Each arm of a toy drone has a lamp that shows the pilot which way it points. Your part brings an LED's light out through the arm's underside and closes the hole.

Take z = 0 at the seat inside the arm, z up. A 4.3 mm round hole leads down from there through a boss 6.3 mm across. The arm's outer skin is at z = -3.7, and the light should be visible from the side as well as from below. Above the seat lies a small circuit board with its underside at z = 1.2. It is screwed down after your part is in. The LED hangs from it on the hole's axis: 1.6 × 0.8 mm and 0.6 mm tall.

There is no room for glue or screws. Expect knocks from grass and gravel. Blue and red lamps use the same part, 400,000 a year.

Clear polycarbonate passes both colours and takes knocks that would crack acrylic. The lens drops into its hole from above. A flange, 6 mm across and 1 mm thick, rests on the seat, and the board 0.2 mm above keeps it there, so nothing else has to hold it.

The body is 4.1 mm across, with a slight taper, and reaches z = -6.5. About 2.8 mm stands out below the arm, rounded to a dome, so the light is seen from the side.

Solid, it would be over 4 mm thick and would sink as it cools. A 2 mm hollow from above leaves walls of about 1 mm, and 1.1 mm at the tip. Its mouth flares to 3.1 mm and takes the LED, which hangs 0.4 mm into it. The tool parts at the top of the flange, so the visible dome has no parting line.

CAD program (CadQuery, mm):

```python
"""Lamp lens."""

import math
import cadquery as cq

DRAFT = 0.6  # degrees, on the body and its hollow
LENS_D = 4.1
LENS_TIP = 72.8
LENS_Z, LENS_FLANGE = 79.3, 1  # the seat's height in the drone, counted like the tip's; the lens is drawn with its seat at z = 0


def lean(length, degrees=DRAFT):
    return abs(length) * math.tan(math.radians(degrees))


def stud(d, z0, z1, draft=DRAFT):
    """A round that is d across at z0 and narrows toward z1; a negative draft widens it."""
    cone = cq.Solid.makeCone(
        d / 2,
        d / 2 - lean(z1 - z0, draft),
        abs(z1 - z0),
        cq.Vector(0, 0, z0),
        cq.Vector(0, 0, z1 - z0),
    )
    return cq.Workplane(obj=cone)


def lens_forms():
    r, tip = LENS_D / 2, LENS_TIP - LENS_Z
    body = (
        stud(LENS_D + 1.9, LENS_FLANGE, 0, draft=2)
        .union(stud(LENS_D, 0, tip))
        .edges("<Z")
        .fillet(r - 0.2)
    )
    # its flared mouth takes the LED
    hollow = (
        stud(2, LENS_FLANGE, tip + 1.1)
        .union(stud(3.1, LENS_FLANGE, LENS_FLANGE - 0.7, draft=42))
        .edges("<Z")
        .fillet(0.7)
    )
    return body, hollow


body, hollow = lens_forms()
lens = body.cut(hollow)

result = lens
```
